Upper half of the gear case for a robot's spinning, lifting mop. Origin: the motor's axis at its mounting face; x towards the spindle, z up.
- Motor above the face: 24.4 mm across, 37 high, two M3 holes on 17 mm, 6.4 mm boss.
- Gear pins, 2 mm, at x 14 and 32, top ends at z -1.1. Gears reach 19.8 mm round the spindle at x 56.
- Lower cover at z -12; 2.2 mm screws at (5, ±13) and (39, ±17.6).
- Round the spindle, a cam of 9.5 mm radius rises to z 25.2. A 14 mm cup ends at z 25.6 and must stay down. A 9 mm spring pushes up with 4 to 9 N at z 39.
- One of the two drives swings 61° in a 29 mm ring, z 0.2 to 19. A drive key 16° wide, z 19.3 to 24.5, starts at 56.5° and needs 61° of free travel. A spring leg bears at 137°, z 30.3.
- Deck at z 44. Damp. 400,000 a year.

One moulding in glass-filled nylon holds the motor, locates the gears and serves as the arm's journal.

The motor stands in a sleeve of 28.8 mm outside and 25.2 bore. The sleeve's outside turns in the 29 mm ring, so the swing needs no bearing of its own. It is 33 mm high, to carry the key and the spring above the ring. A slot from its top allows the key 78.4° before draft: the key's 16°, the 61° of travel and 0.7° at each end. Draft takes 0.6° from each end by the slot's foot. The 0.1° left there is about 0.02 mm, less than the moulding's tolerance, so the full 61° isn't sure as drawn. The slot must reach 0.8° further at its far end, to 135°: that leaves 0.9°, or 0.2 mm, there and stays short of the face at 137° on which the spring's leg bears. It opens upward, so the mould needs no slide.

Over the spindle a tower rises to z 41, 3 mm under the deck. Its 20.2 mm bore clears the cam even where draft narrows it. A tube hanging from the tower's roof guides the spring inside and ends 0.3 mm above the cup, which keeps the cup down.

The gear room has 2 mm walls and a 2.5 mm roof, with four screw bosses inside.

The model, in FreeCAD:

```python
"""Mop case."""

import math
import FreeCAD as App
import Part
from FreeCAD import Vector

DRAFT = 0.6
WALL = 2.5
THIN = 2
LEAD_IN = 0.3
CLEAR = 3.2
SMALL_PILOT = 1.75
SMALL_BOSS = 4.8
ORIGIN = (0, 0)


def at(centre, radius, angle, z):
    return Vector(centre[0] + radius * math.cos(math.radians(angle)), centre[1] + radius * math.sin(math.radians(angle)), z)


def inset(z0, z1, lean=DRAFT):
    return abs(z1 - z0) * math.tan(math.radians(lean))


STAGES = (0.5, 12, 44), (0.6, 12, 48), (0.8, 12, 48)  # module, pinion, wheel
FIRST_X = STAGES[0][0] * sum(STAGES[0][1:]) / 2
SECOND_X = FIRST_X + STAGES[1][0] * sum(STAGES[1][1:]) / 2
ARM = SECOND_X + STAGES[2][0] * sum(STAGES[2][1:]) / 2
CASE_R = 15.5
END_R = 23
CASE_RIM = -12
UPPER = (-7.6, -3.1)
PIN_Z, PIN_LENGTH = -13.1, 12
CASE_SCREWS = [(5, 13), (5, -13), (39, 17.6), (39, -17.6)]
MOTOR_HOLES = [(0, 8.5), (0, -8.5)]  # 370 motor: M3 on 17
SLEEVE_D, SWING_SLEEVE_TOP = 28.8, 33
SECTOR_Z = 19.3
SECTOR_TOP = 24.5
SECTOR_KEY = (172, 188)
LINK_START = 120
LINK_WIND = 945
LINK_Z = SECTOR_TOP + 1.3
LINK_END = (LINK_START - LINK_WIND) % 360
MOP_CASE_Z = 38
MOP_HEADING = 265
MOP_SWING = 61
MOP_SWING_MOTOR_ANGLE = 180
TOWER_TOP = 79
CUP_TOP = 63.6


def link(ra, length, rb, z):
    """Two circles and the tangents between them."""
    a, b = ORIGIN, (length, 0)
    open_ = math.degrees(math.acos((ra - rb) / length))
    a0, a1 = at(a, ra, open_, z), at(a, ra, -open_, z)
    b0, b1 = at(b, rb, -open_, z), at(b, rb, open_, z)
    return Part.Wire([
        Part.Arc(b0, at(b, rb, 0, z), b1).toShape(),
        Part.LineSegment(b1, a0).toShape(),
        Part.Arc(a0, at(a, ra, 180, z), a1).toShape(),
        Part.LineSegment(a1, b0).toShape(),
    ])


def drafted_link(ra, length, rb, z0, z1):
    """A solid that has the outline at z0 and leans in towards z1."""
    d = inset(z0, z1)
    return Part.makeLoft([link(ra, length, rb, z0), link(ra - d, length, rb - d, z1)], True, True)


def wedge(a0, a1, z0, z1, reach=24):
    """A sector from angle a0 to a1 at z0, whose two sides lean in towards z1."""
    corners = [Vector(0, 0, z0), at(ORIGIN, reach, a0, z0), at(ORIGIN, reach, a1, z0)]
    shift = inset(z0, z1) / math.sin(math.radians((a1 - a0) / 2))
    face = Part.Face(Part.makePolygon(corners + corners[:1]))
    return face.extrude(at(ORIGIN, shift, (a0 + a1) / 2, z1 - z0))


def revolved(*profile):
    """A profile of (radius, z) turned about Z."""
    points = [Vector(r, 0, z) for r, z in profile]
    return Part.Face(Part.makePolygon(points + points[:1])).revolve(Vector(0, 0, 0), Vector(0, 0, 1), 360)


def bosses(spots, d, z0, z1, lean=DRAFT, tip=0):
    """Round bosses or pegs, of diameter d at z0, with a chamfer of tip at z1."""
    r, way = d / 2 - inset(z0, z1, lean), math.copysign(1, z1 - z0)
    end = [(r, z1 - way * tip), (r - tip, z1)] if tip else [(r, z1)]
    solid = revolved((0, z0), (d / 2, z0), *end, (0, z1))
    return [solid.translated(Vector(x, y, 0)) for x, y in spots]


def holes(spots, d, z0, z1, lean=0.0, lead=LEAD_IN):
    """Holes from their mouth at z0, which has a lead-in, to z1."""
    r, way = d / 2 - inset(z0, z1, lean), math.copysign(1, z1 - z0)
    mouth = [(d / 2 + lead, z0), (d / 2, z0 + way * lead)] if lead else [(d / 2, z0)]
    solid = revolved((0, z0), *mouth, (r, z1), (0, z1))
    return [solid.translated(Vector(x, y, 0)) for x, y in spots]


def pilots(spots, z0, z1, d):
    """Holes for thread-forming screws; only deep ones have draft."""
    deep = abs(z1 - z0) > 8.6
    return holes(spots, d + 0.05 * deep, z0, z1, DRAFT * deep)


GEAR_PINS = [(FIRST_X, 0), (SECOND_X, 0)]


def gear_case(length, end_r, screws, top):
    """The motor's half of a gear case. Its sleeve carries the motor and is the arm's journal."""
    body = drafted_link(CASE_R, length, end_r, CASE_RIM, 0)
    body = body.cut(drafted_link(CASE_R - THIN, length, end_r - THIN, CASE_RIM, -WALL))
    body = body.fuse(bosses(screws, SMALL_BOSS, -WALL, CASE_RIM)).removeSplitter()
    body = body.cut(pilots(screws, CASE_RIM, -3, SMALL_PILOT))
    body = body.fuse(bosses([ORIGIN], SLEEVE_D, 0, top, tip=LEAD_IN)).removeSplitter()
    body = body.cut(holes([ORIGIN], 25.2, top, 0, DRAFT, 0.2))
    body = body.cut(holes([ORIGIN], 6.6, 0, -WALL))  # pilot of the 370 motor
    body = body.cut(holes(MOTOR_HOLES, CLEAR, 0, -WALL, lead=0))
    body = body.fuse(bosses(GEAR_PINS, 5, -WALL, UPPER[1] + 0.2)).removeSplitter()
    return body.cut(holes(GEAR_PINS, 2.05, UPPER[1] + 0.2, PIN_Z + PIN_LENGTH + 0.1, lead=0.2))


def link_slot(sector, swing):
    """In a swinging arm's sleeve. The drive key lies at one end, with room for the whole swing; the spring's leg presses on the other."""
    start = sector + SECTOR_KEY[0]
    return [
        wedge(start - 0.7, sector + SECTOR_KEY[1] + swing + 0.7, SWING_SLEEVE_TOP, SECTOR_Z),
        wedge(start + 20, sector + LINK_END - 3, SWING_SLEEVE_TOP, LINK_Z),
    ]


top = TOWER_TOP - MOP_CASE_Z
case = gear_case(ARM, END_R, CASE_SCREWS, SWING_SLEEVE_TOP)
for slot in link_slot(MOP_SWING_MOTOR_ANGLE - MOP_SWING / 2 - MOP_HEADING, MOP_SWING):
    case = case.cut(slot)
case = case.fuse(bosses([(ARM, 0)], 24.2, 0, top, tip=1)).removeSplitter()
case = case.fuse(bosses([(ARM, 0)], 23, -WALL, UPPER[1] + 0.2)).removeSplitter()
case = case.cut(holes([(ARM, 0)], 20.2, UPPER[1] + 0.2, top - THIN, DRAFT))

# guides the spring, and keeps the spindle's guide down
z0, z1 = top - THIN, CUP_TOP + 0.3 - MOP_CASE_Z
d = inset(z0, z1)
guide = revolved((10.6 / 2, z0), (14.2 / 2, z0), (14.2 / 2 - d, z1), (10.6 / 2 + d, z1))
case = case.fuse(guide.translated(Vector(ARM, 0, 0))).removeSplitter()

result = case
Part.show(result)
```
